The side brush of a floor robot is driven through two gear stages. This is the piece between them, turning freely on a fixed 2 mm steel pin.

Datum: that pin, with heights from the output gear's underside.
- Motor pinion: brass, 10 teeth, module 0.5, shift +0.3, at 3.9 to 7.9 mm height, axis 17.5 mm away.
- Output gear: PA6, 56 teeth, module 0.5, shift -0.3, at 0 to 3.5 mm, axis 16.5 mm away.
- Pressure angle 20° for both.
- A post carries the piece at -0.2 mm, and the lid is at 8.2 mm. A ring groove in the lid, 0.6 mm deep and 1.8 to 3.8 mm from the pin's axis, leaves room for the stub of a gate.
- The case wall lies 16 mm from the pin.

The motor turns at 5,000 rpm. A jammed brush puts up to 0.08 N m on the output gear. Some grease, no service. Yearly need: 200,000.

The two centre distances settle the teeth: 2 × 17.5 / 0.5 - 10 = 60 toward the motor, and 2 × 16.5 / 0.5 - 56 = 10 toward the output. Wheel and pinion are one acetal moulding, so no joint between them can slip. Acetal also runs on the bare steel pin without a bush, at about 830 rpm. The bore is 2.15 mm.

In a jam the small teeth carry 0.08 / 0.014 = 5.7 N. Over a 3.5 mm face, with a form factor of 0.3, that is about 11 MPa, which is low for acetal. Their +0.3 shift thickens the roots, where only about 0.95 mm remains to the bore.

The 60-tooth wheel is 3.5 mm wide and 30.7 mm across, 0.65 mm clear of the case. The pinion is 4.5 mm long, so it spans the output gear and keeps the large wheel above it. The total of 8 mm leaves 0.4 mm of end play.

Recesses of 0.9 mm on both sides leave a 1.7 mm web, as thick as the rim, for even shrinkage. The gate is at the hub, on the large wheel's upper face and 2.8 mm from the axis, where a stub of less than 0.6 mm runs free in the lid's groove.

CAD program (build123d, mm):

```python
"""Brush cluster, drawn upside down: z = 0 is the large wheel's upper face, 8 mm above the output gear's underside, and +z points down."""

import math
from build123d import *

WALL = 2
DRAFT = 1
SIDES = (-1, 1)  # left, right
BUMPER_R = 160
BRUSH_MODULE = 0.5
SHIFT, BACKLASH = 0.3, 0.05
BRUSH_TRAIN = [(10, 60), (10, 56)]
FACE = 3.5
GEAR_STEP = 4
GEAR_PIN = 2
GEAR_RECESS = 0.9
DIMPLE_GATE = 4.5
DIMPLE_D = 2.4


def polar(r, angle, centre=(0, 0)):
    return centre[0] + r * math.cos(math.radians(angle)), centre[1] + r * math.sin(math.radians(angle))


def rect(x0, x1, y0, y1, r=0):
    with BuildSketch() as sketch:
        with Locations(((x0 + x1) / 2, (y0 + y1) / 2)):
            Rectangle(abs(x1 - x0), abs(y1 - y0))
        if r:
            fillet(sketch.vertices(), r)
    return sketch.face()


def window(width, height, middle=0, r=0, more=0):
    """A rectangle about the y axis, grown by more."""
    return rect(-width / 2 - more, width / 2 + more, middle - height / 2 - more, middle + height / 2 + more, r + more if r else 0)


def disc(d, x=0, y=0):
    with BuildSketch() as sketch:
        with Locations((x, y)):
            Circle(d / 2)
    return sketch.face()


def poly(points, r=0, more=0):
    """A closed outline, grown by more, with corners of radius r. A point (x, y, radius) is reached by an arc."""
    with BuildSketch() as sketch:
        with BuildLine():
            for start, end in zip(points, [*points[1:], points[0]]):
                if len(end) == 3:
                    RadiusArc(start[:2], end[:2], end[2])
                else:
                    Line(start[:2], end)
        make_face()
        if more:
            offset(amount=more, kind=Kind.INTERSECTION)
        if r:
            fillet(sketch.vertices(), r)
    return sketch.face()


def teeth(count, module, shift, turn=0):
    """Involute teeth of 20 degrees; with turn 0 a tooth points along +x."""
    pressure, pitch = math.radians(20), module * count / 2
    base, tip, root = pitch * math.cos(pressure), pitch + module * (1 + shift), pitch - module * (1.25 - shift)

    def half(r):
        roll = math.acos(min(base / r, 1))
        return math.degrees((math.pi / 2 + 2 * shift * math.tan(pressure) - BACKLASH / module) / count + math.tan(pressure) - pressure - math.tan(roll) + roll)

    start = base if base > root + 0.1 else root
    with BuildLine() as tooth:
        for side in SIDES:
            ThreePointArc(*(polar(r, side * half(r)) for r in (start, (start + tip) / 2, tip)))
            if start > root:
                Line(*(polar(r, side * half(start)) for r in (root, start)))
        CenterArc((0, 0), tip, -half(tip), 2 * half(tip))
        CenterArc((0, 0), root, half(start), 360 / count - 2 * half(start))
    return Face(Wire([edge.rotate(Axis.Z, turn + 360 * k / count) for k in range(count) for edge in tooth.edges()]))


def prism(outline, start, end, taper=0, on=Plane.XY, tip=0, root=0):
    """The outline at start, extruded to end and narrowing on its way by the taper. tip rounds the edges of its end; root blends it into the face that it stands on."""
    way = Vector(0, 0, math.copysign(1, end - start))
    base = Plane((0, 0, 0), z_dir=way)
    with BuildPart() as block:
        extrude(outline, abs(end - start), dir=way)
        if taper:
            draft(block.faces().sort_by(Axis.Z)[1:-1], base, taper)
        if tip:
            fillet(block.edges().group_by(Axis((0, 0, 0), way))[-1], tip)
        if root:
            extrude(window(4 * BUMPER_R, 4 * BUMPER_R), WALL, dir=-way)
            fillet(block.faces().sort_by(SortBy.AREA)[-2].inner_wires()[0].edges(), root)
            split(bisect_by=base)
    return on.location * Pos(0, 0, start) * block.solid()


def turned(profile, x=0, y=0, rounds={}):
    """The profile (r, z) revolved about the upright through x, y. rounds gives radii to corners of the profile, by their numbers."""
    with BuildSketch() as section:
        add(poly(profile))
        for n, r in rounds.items():
            fillet(section.vertices().sort_by_distance(profile[n][:2])[0], r)
    with BuildPart() as body:
        revolve(Plane.XZ * section.face(), Axis.Z)
    return Pos(x, y) * body.solid()


def pad(outline, start, end, taper=DRAFT, on=Plane.XY, **blends):
    add(prism(outline, start, end, taper, on, **blends))


def pocket(outline, start, end, taper=DRAFT, on=Plane.XY, **blends):
    add(prism(outline, start, end, taper, on, **blends), mode=Mode.SUBTRACT)


def holes(places, d, start, end, taper=0):
    with Locations(*places):
        pocket(disc(d), start, end, taper)


def gear_wheel(count, module, face, hub):
    """A wheel with a gap toward -x, and a recess in each side that leaves an even web; a small one has only a dimple for its gate."""
    rim = module * (count / 2 - 1.25 - SHIFT) - 1.7
    pad(teeth(count, module, -SHIFT, 180 / count), 0, face, 0)
    if rim > hub + 1.5:
        for side, inward in ((0, 1), (face, -1)):
            add(turned([(hub, side), (rim, side), (rim - 0.2, side + inward * GEAR_RECESS), (hub + 0.2, side + inward * GEAR_RECESS)]), mode=Mode.SUBTRACT)
    else:
        holes([(DIMPLE_GATE, 0)], DIMPLE_D, 0, GEAR_RECESS, 10)


train = BRUSH_TRAIN
module = BRUSH_MODULE

with BuildPart() as gear:
    gear_wheel(train[0][1], module, FACE, module * (train[1][0] / 2 + 2))
    pad(teeth(train[1][0], module, SHIFT), FACE, 2 * GEAR_STEP, 0)
    holes([(0, 0)], GEAR_PIN + 0.15, 0, 2 * GEAR_STEP)

result = gear.part
```
